This housing covers an indoor trolley's electrics and carries its load rack; 300 a year. Datum: centre of the skirt's lower edge, 36 mm above the floor; x right, y back, z up, in mm.

- Rack: M5 screws at (±146,±162), washers at z 57, pitch error 2, load 360 N.
- Supports below, top at z 55.5: M4 threads at (±132,-140), (±144,-140), (±143,77), (±143,89).
- Surround a 352×340 pan.
- Top holes: standoffs 4.2 at (±76,-112), (±25,-112), (±76,-40), (±30,-40); grommet 10 at (160,-118); cable plug 16×10 at (-163,-161).
- Front openings (x,z): buttons 12.2 (±117.5,42.5); switches 18.2×10 (±18.5,30) and 19.2×13 (89,41); meter 35.2×20.2 (82,21.5); socket 8.2 (67.5,41.5); sensors 9.5 (±119,8.5) and 6 (±108,8.5); pinhole 3 (167,8); eight lamps 4, pitch 10, centred at z -5.
- Survive knocks in dry rooms.

The rack's rear screws stand 73 mm behind the nearest support screws, so a flat deck alone would bend there. I fold four walls down from a 1.5 mm S235 deck, 57 mm high from skirt to deck, and they work as beams. The two rear corner seams are TIG welded and dressed, so that the rear wall hands its load to the side walls.

Laser cutting and a press brake need no dedicated tool at 300 a year. All bends have a 1.5 mm inside radius. The outside measures 356 × 344 mm, which leaves 0.5 mm all round the pan.

The rack holes are 7 mm for M5, which takes up the 2 mm pitch error. The lamps sit below the skirt, so the front wall carries a tab 102 mm wide and 15 mm deep for them. Powder coat protects the steel, and the front openings are cut 0.2 mm larger to allow for it.

CAD program (build123d, mm):

```python
"""Chassis shell."""

from build123d import *

M4_CLEAR = 4.5
STANDOFF_D = 4.2
CLINCH_D = 5.4
GROMMETS = {8: (5, 12, 1.8), 10: (7, 14, 2)}  # hole in the sheet: bore, flange, thickness of the flange
GROMMET_D, WIDE_GROMMET_D = GROMMETS
RACK_Z = 95
MOUNT_X = 146
MOUNT_Y = 162
RACK_GAP = 2
MOUNT_HOLE = 7
WIRE_X = 160
SHELL_W, SKIRT_Z = 356, 36
SHELL_D, SHELL_T, CORNER_GAP = 344, 1.5, 0.3
DECK_Z = RACK_Z - RACK_GAP
SHELL_H = DECK_Z - SKIRT_Z
WALL_H = SHELL_H - 2 * SHELL_T
DECK_WIRE_Y = -118
DECK_SLOT, DECK_SLOT_AT = (16, 10), (-163, -161)  # under the rack's front tube; a cable's plug passes
COAT = 0.2  # what the panel's openings are cut larger for the powder
TAB_W, TAB_H = 102, 15
LAMPS, LAMP_PITCH, LAMP_H, LAMP_HOLE = 8, 10, -5, 4
BUTTON_X = 117.5
BUTTON_H = 42.5
BUTTON_HOLE = 12.2
MODE_X = 18.5
MODE_H = 30
MODE_CUT = (18.2, 10)
POWER_AT = (89, 41)
POWER_CUT = (19.2, 13)
JACK_AT = (67.5, 41.5)
JACK_HOLE = 8.2
METER_AT = (82, 21.5)
METER_CUT = (35.2, 20.2)
EYE_X, EYE_H, EYE_HOLE, EMITTER_IN, EMITTER_HOLE = 119, 8.5, 9.5, 11, 6
PINHOLE_AT, PINHOLE_D = (167, 8), 3
LAMP_XS = [(i - (LAMPS - 1) / 2) * LAMP_PITCH for i in range(LAMPS)]
BASE_Z = 42
BASE_T = 3
BASE_TOP = BASE_Z + BASE_T
PILLAR_X = 138
PILLAR_Y = -140
PILLAR_SCREW = 6
AXLE_Y = 10
MOTOR_X = 124
ARM_L = 58
ARM_W = 38
PILLAR_AT = 15
ARM_X, PIVOT_Y = MOTOR_X + ARM_W / 2, AXLE_Y + ARM_L
CONTROLLER_Y = -76
CONTROLLER_HOLES = [(s * x, y) for x, y in ((76, -36), (25, -36), (76, 36), (30, 36)) for s in (-1, 1)]
SIDES = (-1, 1)
UP = (0, 0, 1)
FRONT = (0, -1, 0)
BACK = (0, 1, 0)
LEFT = (-1, 0, 0)
RIGHT = (1, 0, 0)


def bend(centre, start, end, t):
    """Section of a right-angled bend about centre, from direction start to direction end."""
    with BuildSketch() as section:
        Circle(2 * t)
        Circle(t, mode=Mode.SUBTRACT)
        Rectangle(2 * t, 2 * t, align=(Align.MIN, Align.MIN), mode=Mode.INTERSECT)
    return Plane(centre, start, Vector(start).cross(Vector(end))) * section.sketch


def upright(origin, normal):
    """The plane of a wall, seen from where its normal points, with y upward."""
    return Plane(origin, Vector(UP).cross(Vector(normal)), normal)


def wall(length, height, holes=(), hole_d=CLINCH_D):
    with BuildSketch() as face:
        Rectangle(length, height, align=(Align.CENTER, Align.MIN))
        for spot in holes:
            with Locations(spot):
                Circle(hole_d / 2, mode=Mode.SUBTRACT)
    return face.sketch


PILLAR_SPOTS = [(s * x, y) for x, y in ((PILLAR_X, PILLAR_Y), (ARM_X, PIVOT_Y + PILLAR_AT)) for s in SIDES]
PILLARS = [Location((x, y, BASE_TOP), (0, 0, 90 * (y > 0))) for x, y in PILLAR_SPOTS]  # a pillar's two screws lie along the nearest wall
PILLAR_SCREWS = [tuple((pillar * Pos(s * PILLAR_SCREW, 0)).position)[:2] for pillar in PILLARS for s in SIDES]
STANDOFF_SPOTS = [(x, CONTROLLER_Y + y) for x, y in CONTROLLER_HOLES]


def shell_deck():
    with BuildSketch() as deck:
        Rectangle(SHELL_W - 4 * SHELL_T, SHELL_D - 4 * SHELL_T)
        with GridLocations(2 * MOUNT_X, 2 * MOUNT_Y, 2, 2):
            Circle(MOUNT_HOLE / 2, mode=Mode.SUBTRACT)
        with Locations((WIRE_X, DECK_WIRE_Y)):
            Circle(WIDE_GROMMET_D / 2, mode=Mode.SUBTRACT)
        with Locations(DECK_SLOT_AT):
            RectangleRounded(*DECK_SLOT, 2, mode=Mode.SUBTRACT)
        with Locations(*PILLAR_SCREWS):
            Circle(M4_CLEAR / 2, mode=Mode.SUBTRACT)
        with Locations(*STANDOFF_SPOTS):
            Circle(STANDOFF_D / 2, mode=Mode.SUBTRACT)
    return deck.sketch


def shell_front():
    with BuildSketch() as front:
        Rectangle(SHELL_W, WALL_H, align=(Align.CENTER, Align.MIN))
        Rectangle(TAB_W, TAB_H, align=(Align.CENTER, Align.MAX))
        fillet(front.vertices().group_by(Axis.Y)[0], 1)
        rounds = [((x, LAMP_H), LAMP_HOLE) for x in LAMP_XS] + [(JACK_AT, JACK_HOLE), (PINHOLE_AT, PINHOLE_D)]
        windows = [(POWER_AT, POWER_CUT), (METER_AT, METER_CUT)]
        for s in SIDES:
            rounds += [((s * BUTTON_X, BUTTON_H), BUTTON_HOLE), ((s * EYE_X, EYE_H), EYE_HOLE), ((s * (EYE_X - EMITTER_IN), EYE_H), EMITTER_HOLE)]
            windows += [((s * MODE_X, MODE_H), MODE_CUT)]
        for spot, d in rounds:
            with Locations(spot):
                Circle((d + COAT) / 2, mode=Mode.SUBTRACT)
        for spot, (w, h) in windows:
            with Locations(spot):
                Rectangle(w + COAT, h + COAT, mode=Mode.SUBTRACT)
    return front.sketch


def shell_rear():
    return wall(SHELL_W, WALL_H)


def shell_side():
    return wall(SHELL_D - 2 * (SHELL_T + CORNER_GAP), WALL_H)


t = SHELL_T
with BuildPart() as shell:
    extrude(Plane.XY.offset(SHELL_H - t) * shell_deck(), t)
    for way, far, length, face in ((FRONT, SHELL_D, SHELL_W, shell_front()), (BACK, SHELL_D, SHELL_W, shell_rear()),
                                   (LEFT, SHELL_W, SHELL_D, shell_side()), (RIGHT, SHELL_W, SHELL_D, shell_side())):
        extrude(bend(Vector(way) * (far / 2 - 2 * t) + Vector(0, 0, WALL_H), UP, way, t), length / 2 - 2 * t, both=True)
        extrude(upright(Vector(way) * far / 2, way) * face, -t)

result = shell.part
```
